Three jaws, 120° apart, grip drill shanks of 1.5 to 13 mm in a chuck. We need 90,000 a year, in sets of three. Sizes are in mm, with z rearward from the chuck's nose face.

- Each slides in a 7.9 bore at 15° to the chuck's axis. The bore's axis lies 3.15 off centre at z = 0, and the bore is open to the nut from z = 24.8 to 33.5.
- A nut at z = 24.85 to 33.45 drives all three by a single-start conical thread: 2 pitch along the axis, 7° load flank and 45° back flank. At z = 24.85 its crest cone is 12.18 in radius and its root cone 13.36, both growing by 0.268 per mm.
- The tips must stay level.
- Opening must end positively just past 13.
- A sleeve of 20.4 inside radius, closed at z = 58, surrounds the open tails.
- Load per jaw: 1.8 kN from the nut and 5 kN on the gripping face.
- Greasy, with chips.

The bore fixes a round jaw, so ground rod, finished to 7.86 mm after hardening, is the natural start. 42CrMo4 hardens for the gripping face and the teeth, which a form cutter mills.

Two facets at 120° let the jaws meet when shut. Between them a land of 4 mm radius stands 0.7 mm off the axis, so the smallest grip is 1.4 mm. The plain back ends in a step at z = 2.64. After 22.2 mm of axial travel it meets the nut. The lands' middles then stand on a 13.3 mm circle, and a shank of up to 13.2 mm passes their edges.

Tooth roots lie 2 mm under the back and crests about 0.9 mm under it, so only plain surface rubs in the bore. The roots curve at 12 mm radius, tighter than the nut's crests, which therefore clear at the edges. The teeth shift by a third of a pitch from jaw to jaw to keep the tips level. The tail is trimmed to 20.15 mm radius when open, 0.25 mm inside the sleeve.

The part in CadQuery (millimetres):

```python
"""Jaw A."""

from math import atan, cos, degrees, pi, radians, tan
import cadquery as cq

NECK_END = 24.8
BODY_LENGTH = 62.5
SLEEVE_D = 42.8
SLEEVE_WALL = 1
GRIP_SHUT, GRIP_OPEN = 1.4, 13.3
LAND_D = 8  # the lands are ground to this bore in the assembled chuck, true to its socket
JAW_ANGLE, JAW_BORE = 15, 7.9
JAW_D = JAW_BORE - 0.04
JAW_OFFSET = 3.15  # from the chuck's axis to a jaw's, at the face of the nose
JAW_TIP, JAW_TIP_CHAMFER = -14.5, 0.4
SLOPE, COS = tan(radians(JAW_ANGLE)), cos(radians(JAW_ANGLE))
SPREAD = (GRIP_OPEN - GRIP_SHUT) / 2
STROKE = SPREAD / SLOPE
JAW_TAIL, JAW_TAIL_CHAMFER = 32.5, 0.5
JAW_TAIL_R = SLEEVE_D / 2 - SLEEVE_WALL - 0.25  # the open tails are trimmed to this radius
NUT_FRONT = NECK_END + 0.05
PITCH, THREAD_MEAN_D = 2, 27
LOAD_FLANK = tan(radians(7))
JAW_ROOT = 2  # under the jaw's plain back; the crests lie under it too, so that they don't rub in the nose
JAW_TOOTH = 1.6  # height of a tooth's long flank
JAW_ROOT_R = 12  # the jaws' teeth curve more tightly than the nut's small end
JAW_STEP = NUT_FRONT - STROKE  # the plain back ends here, and stops the open jaw against the nut
FIRST_GROOVE = JAW_STEP + 0.3  # where jaw A's groove crosses its middle plane
LEAD_ANGLE = degrees(atan(PITCH / (pi * THREAD_MEAN_D)))


def jaw_back(z):
    """Radius of the cone on which the jaws' backs slide."""
    return JAW_OFFSET + JAW_D / 2 / COS + SLOPE * z


def jaw_root(z):
    return jaw_back(z) - JAW_ROOT


def turns(first, start, end):
    """The places, a pitch apart from first, that lie between start and end."""
    return [z for z in (first + PITCH * k for k in range(int(end / PITCH) + 1)) if start < z < end]


def jaw_grooves(number):
    """The roots of jaw 0, 1 or 2, by z; they lie a third of a pitch apart from jaw to jaw."""
    return turns(FIRST_GROOVE + PITCH * number / 3, JAW_STEP, JAW_TAIL - JAW_TAIL_CHAMFER)


number = 0

root, crest, top = JAW_ROOT_R, JAW_ROOT_R + JAW_TOOTH, JAW_ROOT_R + 2 * JAW_ROOT
groove = (
    cq.Workplane("XZ")
    .polyline([(root, 0), (top, (root - top) * LOAD_FLANK), (top, PITCH), (crest, PITCH), (crest, JAW_TOOTH)])
    .close()
    .revolve(60, (0, 0), (0, 1))
    .rotate((0, 0, 0), (0, 0, 1), -30)
    .rotate((0, 0, 0), (1, 0, 0), LEAD_ANGLE)
)

jaw = (
    cq.Workplane("XY")
    .circle(JAW_D / 2)
    .extrude(BODY_LENGTH, both=True)
    .rotate((0, 0, 0), (0, 1, 0), JAW_ANGLE)
    .translate((JAW_OFFSET, 0, 0))
    .intersect(
        cq.Workplane("XY", origin=(0, 0, JAW_TIP))
        .rect(2 * BODY_LENGTH, 2 * BODY_LENGTH)
        .extrude(JAW_TAIL - JAW_TIP)
    )
    .faces("<Z")
    .edges()
    .chamfer(JAW_TIP_CHAMFER)
)

# two facets at 120 degrees, and the gripping land between them
half_width = SLEEVE_D / 2 * tan(radians(60))
facets = (
    cq.Workplane("XY")
    .polyline([(0, 0), (SLEEVE_D / 2, -half_width), (SLEEVE_D / 2, half_width)])
    .close()
    .extrude(BODY_LENGTH, both=True)
)
land = (
    cq.Workplane("XY", origin=((GRIP_SHUT - LAND_D) / 2, 0, 0))
    .circle(LAND_D / 2)
    .extrude(JAW_TAIL, both=True)
)
jaw = jaw.intersect(facets).cut(land)

# the tail, trimmed to the inside of the sleeve
tail = (
    cq.Workplane("XZ", origin=(-SPREAD, 0, 0))
    .polyline([
        (JAW_TAIL_R, 0), (JAW_TAIL_R + JAW_D, 0), (JAW_TAIL_R + JAW_D, JAW_TAIL),
        (JAW_TAIL_R - JAW_TAIL_CHAMFER, JAW_TAIL), (JAW_TAIL_R, JAW_TAIL - JAW_TAIL_CHAMFER),
    ])
    .close()
    .revolve(360, (0, 0), (0, 1))
)
jaw = jaw.cut(tail)

# the step, which takes the place of the first groove, and the teeth
centre = jaw_root(JAW_STEP) - root
step = (
    cq.Workplane("XZ", origin=(centre, 0, JAW_STEP))
    .polyline([(root, 0), (top, 0), (top, top - root)])
    .close()
    .revolve(360, (0, 0), (0, 1))
)
grooves = cq.Workplane("XY").newObject(
    [groove.val().moved(cq.Location((jaw_root(z) - root, 0, z))) for z in jaw_grooves(number)]
)
jaw = jaw.cut(step).cut(grooves)

result = jaw
```
